On each side of a spraying drone this rail runs between the front and rear legs, whose axes are 240 mm apart and lean in by 7°, and it helps to carry a spray boom and the pump's two cross rails. Sockets of 12.15 mm bore on the legs reach from 14 mm to 29 mm from the legs' axes and are bolted through 22.5 mm from them, square to the leg; from the rail's middle, the boom's block is bolted through along the leg's direction at 11 mm to either side, and the cross rails' fittings level at 82 mm to either side. All bolts are M3, and in a hard landing the boom pulls sideways at mid-length with about 110 N.

The sockets call for a 12 mm tube. Between them the free span is 182 mm, so 110 N at the middle bends the rail with 110 x 182 / 4 = 5 N m, taking its ends as free to tilt. A 1 mm wall gives 88 mm³ and 57 MPa, far below the 240 MPa at which 6061-T6 yields. A thicker wall would only add mass.

Drawn tube is sawn to 211 mm, which leaves 0.5 mm at the floor of each socket for the spread of the legs. It is drilled in a jig.

All six holes are 3.4 mm and pass through both walls, but they lie in three directions. The end bolts, 8 mm from the ends, are square to the leg. The boom's two run along the leg's direction. Those for the cross rails are turned 7° from the end bolts, because the cross rails lie level while the legs lean.

The model, in build123d:

```python
"""Lower rail. x runs along it from one end, z up the leg, and y toward the drone's middle, square to the leg."""

from functools import cache
from math import cos, radians, sin
from build123d import *

CLEAR = {2.5: 2.9, 3: 3.4, 4: 4.5}
SPLAY = 7
HOOP_Y = 120
LEG_D = 16
RAIL_D = 12
RAIL_WALL = 1
CROSS_Y = 82
TEE_NECK = 6
TEE_BOLT = 14.5
SIDE_RAIL = 2 * (HOOP_Y - LEG_D / 2 - TEE_NECK - 0.5)
SOCKET_BOLTS = 22
X, Y, Z = Vector(1, 0, 0), Vector(0, 1, 0), Vector(0, 0, 1)
LOW = (Align.CENTER, Align.CENTER, Align.MIN)
CUT = Mode.SUBTRACT
SIGNS = (1, -1)


def rod(start, along, d, length, mode=Mode.ADD):
    with Locations(Plane(start, z_dir=along)):
        Cylinder(d / 2, length, align=LOW, mode=mode)


def bore(start, along, d, depth):
    rod(start, along, d, depth, CUT)


def cross_bore(middle, along, d, length):
    bore(Vector(middle) - along * length / 2, along, d, length)


def drilled_tube(d, wall, length, cross_holes, hole=CLEAR[3]):
    """A tube along x, with holes through both walls at (distance, direction)."""
    with BuildPart() as part:
        rod((0, 0, 0), X, d, length)
        bore((0, 0, 0), X, d - 2 * wall, length)
        for x, along in cross_holes:
            cross_bore((x, 0, 0), along, hole, d)
    return part.part


RAIL_BOLT = TEE_BOLT - TEE_NECK - 0.5
LEVEL = Vector(0, cos(radians(SPLAY)), sin(radians(SPLAY)))
UPPER_RAIL_HOLES = [(RAIL_BOLT, Y), (SIDE_RAIL - RAIL_BOLT, Y), *[((SIDE_RAIL + s * SOCKET_BOLTS) / 2, Z) for s in SIGNS]]
LOWER_RAIL_HOLES = UPPER_RAIL_HOLES + [(SIDE_RAIL / 2 + s * CROSS_Y, LEVEL) for s in SIGNS]


@cache
def make_lower_rail():
    return drilled_tube(RAIL_D, RAIL_WALL, SIDE_RAIL, LOWER_RAIL_HOLES)


result = make_lower_rail()
```
